A vane in an air drive needs its seal, which will be fixed to a moulded core. Origin: shaft axis and chamber mid-width, blade along +y.

The chamber is 49 mm in bore and 20 mm wide, with 7 mm corner radii. The core's hub is 20 mm in diameter and 19.6 mm long. Its blade has a 2 mm web that stops 1.2 mm short of the walls all round, with seven 1.4 mm holes along the edge. Ribs on both faces start 4 mm from the walls.

A fixed, hard nose of 2.2 mm radius lies along the hub, its tip 11.15 mm from the axis, and the seal must run against it. Air at up to 10 bar comes from either side in turn, and must not pass round the blade, along the hub or into the shaft's bore. The vane makes two cycles a second, greased, at -10 to 60 degrees C. Quantity: 3,000 a year.

Air could leak at every place where two seals meet, so I make one skin of TPU, moulded straight over the core. It flows through the seven holes and is locked there as well as bonded.

Round the blade it forms a band 4.4 mm wide with two lips, one for each direction of pressure. The lips stand 0.25 mm beyond the chamber's walls. Over the 4.25 mm of rubber between a lip and the ribs, that is a 6% squeeze. A valley 0.6 mm deep separates them.

Round the hub it forms a sleeve of 23 mm, 1.5 mm thick, into which the nose sinks 0.35 mm. Each end of the sleeve is bevelled to a single lip that presses on the wall and keeps air from the shaft. A 0.2 mm lead-in helps it into place. One slide in the mould forms the whole running face, so no parting line passes under the nose.

The part in CadQuery (millimetres):

```python
"""Vane seal. One skin: the band with its two lips, and the hub's sleeve, whose ends seal on the walls."""

import cadquery as cq
from math import cos, radians, sin

chamber_d = 49
chamber_w = 20
chamber_corner = 7
end_gap = 0.2  # between a wall and a vane's hub
hub_d = 20
hub_len = chamber_w - 2 * end_gap
sleeve_d = 23
sleeve_lead_in = 0.2  # at the sleeve's rims, within what the walls squeeze flat
web_t, web_inset = 2, 1.2
rib_inset, rib_blend_r = 4, 4
rib_root_y, rib_root_h, rib_tip_h = 8.5, 4.8, 2.4  # the ribs' height from the blade's middle
pocket_w, pocket_pitch, pocket_end_y, pocket_fillet = 2, 4.8, 18, 0.5  # two pockets leave a rim and a middle rib
anchor_d, anchor_inset = 1.4, 2.9
band_w, lip_w, valley_w = 4.4, 0.6, 1.2
band_depth = 5  # it ends inside the rim
valley_inset = 0.35
squeeze = 0.25
draft = 1
rib_tip_y = chamber_d / 2 - rib_inset
rib_slope = (rib_root_h - rib_tip_h) / (rib_tip_y - rib_root_y)


def revolved(*points):
    """A solid from (radius, z) points, revolved about Z."""
    return cq.Workplane("XZ").polyline(points).close().revolve(360, (0, 0, 0), (0, 1, 0))


def blade_outline(inset, x, root_y):
    """The chamber's section drawn in by inset, from root_y to its round end."""
    tip_y, half_w, r = chamber_d / 2 - inset, chamber_w / 2 - inset, chamber_corner - inset
    return (
        cq.Workplane("YZ", origin=(x, 0, 0))
        .moveTo(root_y, -half_w)
        .lineTo(tip_y - r, -half_w)
        .tangentArcPoint((tip_y, r - half_w), relative=False)
        .lineTo(tip_y, half_w - r)
        .tangentArcPoint((tip_y - r, half_w), relative=False)
        .lineTo(root_y, half_w)
        .close()
    )


def lip_band(root_y):
    """A blade filled out to its two lips, from root_y outward."""
    rows = [(band_w / 2, -squeeze), (band_w / 2 - lip_w, -squeeze), (valley_w / 2, valley_inset)]
    rows = [(-x, inset) for x, inset in rows] + rows[::-1]
    wires = [blade_outline(inset, x, root_y).val() for x, inset in rows]
    return cq.Workplane(obj=cq.Solid.makeLoft(wires, True))


def ramped_round(r, rise, length):
    """A round that presses on both walls, with a lead-in at each end."""
    end = chamber_w / 2 + squeeze
    rim = [(r, end - length), (r - rise, end), (0, end)]
    return revolved(*[(x, -z) for x, z in rim[::-1]], *rim)


def rib_height(y):
    return rib_root_h - rib_slope * (y - rib_root_y)


def vane_outline():
    """The hub and the blade's ribs, seen along the axis."""
    base = cq.Workplane("XY", origin=(0, 0, -hub_len / 2))
    points = [(side * rib_height(y), y) for side, y in ((-1, 0), (1, 0), (1, chamber_d / 2), (-1, chamber_d / 2))]
    return (
        base.circle(hub_d / 2)
        .extrude(hub_len)
        .union(cq.Workplane("XY", origin=(0, 0, -hub_len / 2)).polyline(points).close().extrude(hub_len))
        .edges(cq.selectors.BoxSelector((-hub_d / 2, rib_root_y / 2, -1), (hub_d / 2, hub_d / 2, 1)))
        .fillet(rib_blend_r)
    )


def blade_pockets():
    """The two hollows between the ribs on one face of the blade."""
    return (
        cq.Workplane("YZ", origin=(web_t / 2, 0, 0))
        .pushPoints([(0, -pocket_pitch / 2), (0, pocket_pitch / 2)])
        .slot2D(2 * pocket_end_y, pocket_w)
        .extrude(hub_d / 2, taper=-draft)
        .edges("<X")
        .fillet(pocket_fillet)
    )


def blade_ribs():
    """The rim and the middle rib on one face of the blade, which blend into the hub and fall toward the tip."""
    return (
        blade_outline(rib_inset, web_t / 2, 0)
        .extrude(hub_d / 2, taper=draft)
        .cut(blade_pockets())
        .intersect(vane_outline())
    )


def anchor_spots():
    """(y, z) of the holes round the blade's edge through which the seal keys on."""
    y, z, r = chamber_d / 2 - chamber_corner, chamber_w / 2 - chamber_corner, chamber_corner - anchor_inset
    half = [(y - chamber_corner / 2, z + r)] + [(y + r * cos(radians(a)), z + r * sin(radians(a))) for a in (30, 90)]
    return [(y + r, 0)] + [(y, side * z) for y, z in half for side in (-1, 1)]


def make_vane_blade():
    """The blade's web, with its anchor holes, and the ribs on both faces."""
    anchors = (
        cq.Workplane("YZ", origin=(-web_t / 2, 0, 0))
        .pushPoints(anchor_spots())
        .circle(anchor_d / 2)
        .extrude(web_t)
    )
    ribs = blade_ribs()
    return (
        blade_outline(web_inset, -web_t / 2, rib_root_y)
        .extrude(web_t)
        .cut(anchors)
        .union(ribs)
        .union(ribs.mirror("YZ"))
    )


def sleeve_bevel():
    """Relieves the sleeve's rear end to one lip near its rim."""
    end = chamber_w / 2 + squeeze
    return revolved((0, hub_len / 2), (hub_d / 2, hub_len / 2), (sleeve_d / 2 - sleeve_lead_in - lip_w, end), (0, end))


def vane_skin():
    """The band round the blade's edge and the hub's sleeve, both still solid."""
    return (
        lip_band(rib_root_y)
        .cut(blade_outline(band_depth, -band_w, 0).extrude(2 * band_w))
        .union(ramped_round(sleeve_d / 2, sleeve_lead_in, squeeze))
    )


result = (
    vane_skin()
    .cut(cq.Workplane("XY").cylinder(chamber_w, hub_d / 2))
    .cut(sleeve_bevel())
    .cut(sleeve_bevel().mirror("XY"))
    .cut(make_vane_blade())
)
```
